- Carries the valves, air ways and wiring of a robot gripper. Air to 0.6 MPa; 1,500 a year.
- Datum: axis and underside; front is -y. Room: 70 across, 40 high.
- Top: lid with M4 screws 5.2 down at (±25, ±10), dowels at (19, -6), (14, 21); clamp notches 18 wide, centred on x = 0, run through the lid beyond y = ±19.5.
- Underside: flange with M4 screws 5.2 up on radius 16 at 30°, 150°, 270°; dowels at (26, 0), (-24, 10); air outlets at (7, 0.2), (13.5, 0.2); M5 bolt tips 3 up on radius 26.5 at 90°, 210°, 330°; switch leads on radius 25.25 at 190°, 230°, plugs 5.7 across.
- Two valves, 10 x 29 x 14.5. From the outer end and centreline: supply (3.5, -2.4), output (5.8, 0), exhaust (8, 2.4); M2 screws (2.8, 3.2), (9.8, -3.2). Coil leads have plugs 4.9 across; slit grommets close the holes of coil and switch leads.
- Front: M5 air fitting, two M5 throttles 10.5 long, M8 x 1 connector.
- Board 22 x 36 overall, stepped to fit round the valve window, M2 screws at (-22.4, 0.3), (-6, -7.3).
- Dry chips must stay off the board.

I turn a 63 mm blank, 34 high, from 6061-T6 and mill it from four sides. The valves lie one above the other at 11 mm pitch in a side window 23 mm high, whose floor is their manifold face. The throttles stand in a front pocket deep enough to keep them inside the outline.

The wiring bay opens upward, with two ledges for the board. A 2.5 mm wall parts it from the window, and only two 5.4 mm holes for the coil leads pass through. Slit grommets close them to chips.

The air ways are straight drillings made in a jig. Side galleries of 1.85 mm are closed by pressed 2 mm balls, and 2.5 mm drops lead down to the outlets. The upper valve's drop runs on to the top face, so its crossing can be deburred from there; a 3 mm ball closes it.

The tight window has a price: one M2 thread of each valve lies 2.8 mm from the wall and needs a long, guided drill.

The model, in CadQuery:

```python
"""Valve housing."""

from math import cos, hypot, radians, sin, sqrt
import cadquery as cq

HOUSING_H = 34
PLATE_H = 8
HOUSING_D = 63
SEAM, LEAD_IN = 0.4, 0.3  # chamfers at the seams, and at bores and pilots
JAW_ANGLES = (270, 30, 150)
BOLT_ANGLES = (330, 90, 210)
BOLT_R = 26.5
GROOVE_LIP = 27
GALLERY_D, BALL_SEAT_D, BALL_SEAT_DEPTH = 1.85, 1.95, 1.4  # each ball is pressed into a reamed seat, up to its shoulder
FLANGE_SCREW_R = 16
SWITCH_ANGLES = (230, 190)
SWITCH_T = 3.5
LEAD_R, LEAD_HOLE_D = GROOVE_LIP - SWITCH_T / 2, 6.4  # the hole passes the lead's plug, 5.7 across its corners
FLAT_Y, FLAT_Z = -28, 7
CONNECTOR_X, CONNECTOR_Z = -8, 28
INLET_X, INLET_Z, INLET_D = 6, 19, 9
INLET_SEAT_Y = -16
THROTTLE_X, POCKET_W, POCKET_H, POCKET_R = 18.5, 13, 23.5, 6
POCKET_FLOOR_Y = -13
VALVE_PITCH = 11
VALVE_END_X = 26.5
WINDOW_X, WINDOW_Y, WINDOW_Z, WINDOW_H, WINDOW_R = -6.5, 3.5, 17, 23, 3.2
VALVE_Z = (WINDOW_Z + VALVE_PITCH / 2, WINDOW_Z - VALVE_PITCH / 2)  # the upper valve opens, the lower closes
THROTTLE_Z = (INLET_Z + VALVE_PITCH / 2, INLET_Z - VALVE_PITCH / 2)
VALVE_PLUG_Y = 9.5
VALVE_P, VALVE_A, VALVE_R = (-3.5, -2.4), (-5.8, 0), (-8, 2.4)  # supply, output and exhaust, from the valve's end
VALVE_SCREWS = ((-2.8, 3.2), (-9.8, -3.2))
VALVE_PORT_D = 1.2
MANIFOLD_PORT_D = 1.6  # supply and output ports take the M2 tap drill, as they are drilled from beyond the window's walls
SUPPLY_PORT = (VALVE_P[0], VALVE_P[1] - (MANIFOLD_PORT_D - VALVE_PORT_D) / 2)  # wider than the valve's only on the side away from the output gallery
OUTPUT_Y, SUPPLY_Y = 0.2, -3.8
DROP_X, DROP_D, EXHAUST_END_Y = (7, 13.5), 2.5, -2.5
DROP_SEAT_D = 2.95
DROP_SEAT_DEPTH = 2.4
BAY_D, BAY_X, BAY_Y, BAY_R, BOSS_W = 57, 0, -24, 4.2, 8  # wiring bay
BAY_FLOOR = WINDOW_Z - WINDOW_H / 2
BAY_WALL, LID_LAND = 2.5, 1.5  # the bay is walled off from the valve window, and ends short of the clamp notches in its lid
COIL_HOLE_D = 5.4
LEDGE_Z, SIDE_LEDGE_X, FRONT_LEDGE = 13, -20.5, (-9.5, -3)  # the board's two ledges
TOOL_SCREW_X, TOOL_SCREW_Y = 25, 10
NOTCH_W, NOSE_Y, NOSE_H = 18, 23.5, 4  # the lips behind the clamps
SLOPE_END_Y = NOSE_Y - (PLATE_H - NOSE_H)
DOWEL_D, DOWEL_L = 3, 6
FLANGE_DOWELS = ((26, 0), (-24, 10))
TOOL_DOWELS = ((19, -6), (14, 21))
PLUG_H = 5
BOARD_SCREWS = ((-22.4, 0.3), (-6, -7.3))  # 6 clear of the bay's walls, for the tap's chuck
UP, DOWN, FRONT, BACK, LEFT = (0, 0, 1), (0, 0, -1), (0, -1, 0), (0, 1, 0), (-1, 0, 0)
PITCH = {2: 0.4, 2.5: 0.45, 3: 0.5, 4: 0.7, 5: 0.8, 8: 1}  # M8 is the fine thread of the connector
OUT = 40  # a length that runs clear of any piece


class Drilled:
    """A hole: its mouth, direction, diameter and full depth. A tapped or reamed one has that size to the depth `sized`."""

    def __init__(self, at, along, d, depth, kind="plain", sized=0):
        self.at = at
        self.along = along
        self.d = d
        self.depth = depth
        self.kind = kind  # plain, flat, tapped or reamed
        self.sized = sized

    @property
    def core(self):
        return round(self.d - {"tapped": PITCH.get(self.d), "reamed": 0.2}.get(self.kind, 0), 2)


def polar(r, angle, z):
    return (r * cos(radians(angle)), r * sin(radians(angle)), z)


def dowel_seat(xy, z, along):
    return Drilled((*xy, z), along, DOWEL_D, DOWEL_L / 2 + 0.9, "reamed", DOWEL_L / 2 + 0.3)


def ball_seats(galleries):
    return [Drilled(hole.at, hole.along, BALL_SEAT_D, BALL_SEAT_DEPTH) for hole in galleries]


def valve_spots(spot):
    return [(VALVE_END_X + spot[0], WINDOW_Y, z + spot[1]) for z in VALVE_Z]


TOOL_SCREWS = [(i * TOOL_SCREW_X, j * TOOL_SCREW_Y) for i in (1, -1) for j in (1, -1)]
CONNECTOR_THREAD = [Drilled((CONNECTOR_X, FLAT_Y, CONNECTOR_Z), BACK, 8, 12, "tapped", 7)]
INLET_SEAT = [Drilled((INLET_X, FLAT_Y, INLET_Z), BACK, INLET_D, INLET_SEAT_Y - FLAT_Y, "flat")]
INLET_THREAD = [Drilled((INLET_X, INLET_SEAT_Y, INLET_Z), BACK, 5, 6.3, "tapped", 5)]  # air port M5 x 0.8
INLET_AIRWAY = [Drilled((INLET_X, INLET_SEAT_Y, INLET_Z), BACK, 2.5, SUPPLY_Y - INLET_SEAT_Y + 1.2)]
THROTTLE_THREADS = [Drilled((THROTTLE_X, POCKET_FLOOR_Y, z), BACK, 5, 6.3, "tapped", 5) for z in THROTTLE_Z]
EXHAUSTS = [Drilled((THROTTLE_X, POCKET_FLOOR_Y, z), BACK, 2.5, EXHAUST_END_Y - POCKET_FLOOR_Y, "flat") for z in THROTTLE_Z]
HOUSING_GALLERIES = [
    Drilled((sqrt((HOUSING_D / 2) ** 2 - y**2), y, z), LEFT, GALLERY_D, HOUSING_D / 2 - x + 0.3)
    for x, y, z in ((DROP_X[0], OUTPUT_Y, VALVE_Z[0]), (DROP_X[1], OUTPUT_Y, VALVE_Z[1]), (INLET_X, SUPPLY_Y, INLET_Z))
]
SUPPLY_RISER = [Drilled((VALVE_END_X + VALVE_P[0], SUPPLY_Y, 0), UP, GALLERY_D, VALVE_Z[0] + VALVE_P[1] + 1)]
DROPS = [Drilled((x, OUTPUT_Y, 0), UP, DROP_D, z + 1.2) for x, z in zip(DROP_X, VALVE_Z)]
DROP_MOUTH = [Drilled((DROP_X[0], OUTPUT_Y, HOUSING_H), DOWN, DROP_D, HOUSING_H - VALVE_Z[0])]
DROP_SEAT = [Drilled(hole.at, DOWN, DROP_SEAT_D, DROP_SEAT_DEPTH) for hole in DROP_MOUTH]
VALVE_PORTS = [Drilled(at, FRONT, MANIFOLD_PORT_D, WINDOW_Y - y) for spot, y in ((SUPPLY_PORT, SUPPLY_Y), (VALVE_A, OUTPUT_Y)) for at in valve_spots(spot)]
EXHAUST_PORTS = [Drilled((x, EXHAUST_END_Y, z), BACK, VALVE_PORT_D, y - EXHAUST_END_Y + 0.5) for x, y, z in valve_spots(VALVE_R)]  # drilled through the throttles' holes
VALVE_THREADS = [Drilled(at, FRONT, 2, 4.8, "tapped", 4.15) for spot in VALVE_SCREWS for at in valve_spots(spot)]
HOUSING_TOP_THREADS = [Drilled((*xy, HOUSING_H), DOWN, 4, 8.2, "tapped", 7) for xy in TOOL_SCREWS]
HOUSING_BASE_THREADS = [Drilled(polar(FLANGE_SCREW_R, a, 0), UP, 4, 8.2, "tapped", 7) for a in JAW_ANGLES]
BOLT_RELIEFS = [Drilled(polar(BOLT_R, a, 0), UP, 6, 3.8, "flat") for a in BOLT_ANGLES]
HOUSING_LEAD_HOLES = [Drilled(polar(LEAD_R, a, 0), UP, LEAD_HOLE_D, LEDGE_Z + PLUG_H + 2, "flat") for a in SWITCH_ANGLES]
COIL_LEAD_HOLES = [Drilled((WINDOW_X, WINDOW_Y + VALVE_PLUG_Y, z), LEFT, COIL_HOLE_D, BAY_WALL + 0.5) for z in VALVE_Z]
BOARD_THREADS = [Drilled((*xy, LEDGE_Z), DOWN, 2, 5.4, "tapped", 4.3) for xy in BOARD_SCREWS]
HOUSING_LOWER_DOWELS = [dowel_seat(xy, 0, UP) for xy in FLANGE_DOWELS]
HOUSING_UPPER_DOWELS = [dowel_seat(xy, HOUSING_H, DOWN) for xy in TOOL_DOWELS]


def drill(body, holes, mouth=0.0):
    """Takes holes out of the body; mouth is the chamfer at their entry."""
    for hole in holes:
        at, along = cq.Vector(*hole.at), cq.Vector(*hole.along)
        body = body.cut(cq.Solid.makeCylinder(hole.core / 2, hole.depth, at, along))
        if hole.sized:
            body = body.cut(cq.Solid.makeCylinder(hole.d / 2, hole.sized, at, along))
        if hole.kind == "plain":  # a mouth on a curved wall is cleared
            body = body.cut(cq.Solid.makeCylinder(hole.d / 2, 0.6, at - along * 0.3, along))
        if mouth:
            body = body.cut(cq.Solid.makeCone(hole.d / 2 + mouth, hole.d / 2, mouth, at, along))
    return body


def throttle_pocket():
    return (
        cq.Workplane("XZ", origin=(THROTTLE_X, POCKET_FLOOR_Y, INLET_Z))
        .rect(POCKET_W, POCKET_H)
        .extrude(OUT)
        .edges("|Y")
        .fillet(POCKET_R)
    )


def valve_window():
    """Its floor is the valves' manifold face."""
    return (
        cq.Workplane("XZ", origin=(WINDOW_X + OUT, WINDOW_Y, WINDOW_Z))
        .rect(2 * OUT, WINDOW_H)
        .extrude(-OUT)
        .edges("|Y")
        .fillet(WINDOW_R)
    )


def wiring_bay(z, deep):
    """The wiring bay above the board's ledges or, if deep, between them."""
    notch_y = SLOPE_END_Y - LID_LAND + OUT / 2
    bay = (
        cq.Sketch()
        .circle(BAY_D / 2)
        .push([(BAY_X - OUT / 2, BAY_Y + OUT)])
        .rect(OUT, 2 * OUT, mode="i")
        .push([(WINDOW_X - BAY_WALL + OUT / 2, WINDOW_Y - BAY_WALL + OUT / 2)])
        .rect(OUT, OUT, mode="s")
        .push([(0, notch_y), (0, -notch_y)])
        .rect(NOTCH_W + 2 * LID_LAND, OUT, mode="s")
    )
    if deep:
        bay = (
            bay.push([(SIDE_LEDGE_X - OUT / 2, 0)])
            .rect(OUT, 2 * OUT, mode="s")
            .push([(FRONT_LEDGE[0] + OUT / 2, FRONT_LEDGE[1] - OUT / 2)])
            .rect(OUT, OUT, mode="s")
        )
    else:
        bay = bay.push([(-OUT, -TOOL_SCREW_Y), (-OUT, TOOL_SCREW_Y)]).slot(2 * (OUT - TOOL_SCREW_X), BOSS_W, mode="s")
    outline = bay.reset().clean().wires().val()
    return (
        cq.Workplane(obj=outline)
        .toPending()
        .offset2D(-BAY_R)
        .offset2D(BAY_R)
        .extrude(OUT)
        .translate((0, 0, z))
    )


def is_pocket_rim(edge):
    """Whether the throttle pocket or the window's walls meet the outside at this edge."""
    p = edge.positionAt(0.5)
    outside = hypot(p.x, p.y) > HOUSING_D / 2 - 0.01 or p.y < FLAT_Y + 0.01
    pocket = p.x > THROTTLE_X - POCKET_W / 2 - 0.01 and p.y < POCKET_FLOOR_Y and FLAT_Z + 0.01 < p.z < INLET_Z + POCKET_H / 2 + 0.01
    window = p.y > WINDOW_Y + 0.01 and abs(p.z - WINDOW_Z) < WINDOW_H / 2 + 0.01
    from_flat = abs(min(edge.startPoint().z, edge.endPoint().z) - FLAT_Z) < 0.01
    return outside and (pocket or window) and not from_flat


def housing_blank():
    """The turned housing with its flat, throttle pocket and valve window."""
    return (
        cq.Workplane()
        .circle(HOUSING_D / 2)
        .extrude(HOUSING_H)
        .edges("%CIRCLE")
        .chamfer(SEAM)
        .cut(cq.Workplane(origin=(0, FLAT_Y - OUT / 2, FLAT_Z)).rect(OUT, OUT).extrude(OUT))
        .cut(throttle_pocket())
        .cut(valve_window())
    )


housing = housing_blank().edges().filter(is_pocket_rim).chamfer(SEAM)
# Wiring bay
for z, deep in ((LEDGE_Z, False), (BAY_FLOOR, True)):
    housing = housing.cut(wiring_bay(z, deep))
housing = drill(housing, CONNECTOR_THREAD + INLET_SEAT + INLET_THREAD + THROTTLE_THREADS + VALVE_THREADS + BOARD_THREADS + BOLT_RELIEFS + COIL_LEAD_HOLES)
housing = drill(housing, HOUSING_TOP_THREADS + HOUSING_BASE_THREADS + HOUSING_LOWER_DOWELS + HOUSING_UPPER_DOWELS + HOUSING_LEAD_HOLES, LEAD_IN)
housing = drill(housing, INLET_AIRWAY + EXHAUSTS + DROPS + DROP_MOUTH + SUPPLY_RISER + HOUSING_GALLERIES + VALVE_PORTS + EXHAUST_PORTS)
housing = drill(housing, ball_seats(SUPPLY_RISER + HOUSING_GALLERIES) + DROP_SEAT)

result = housing
```
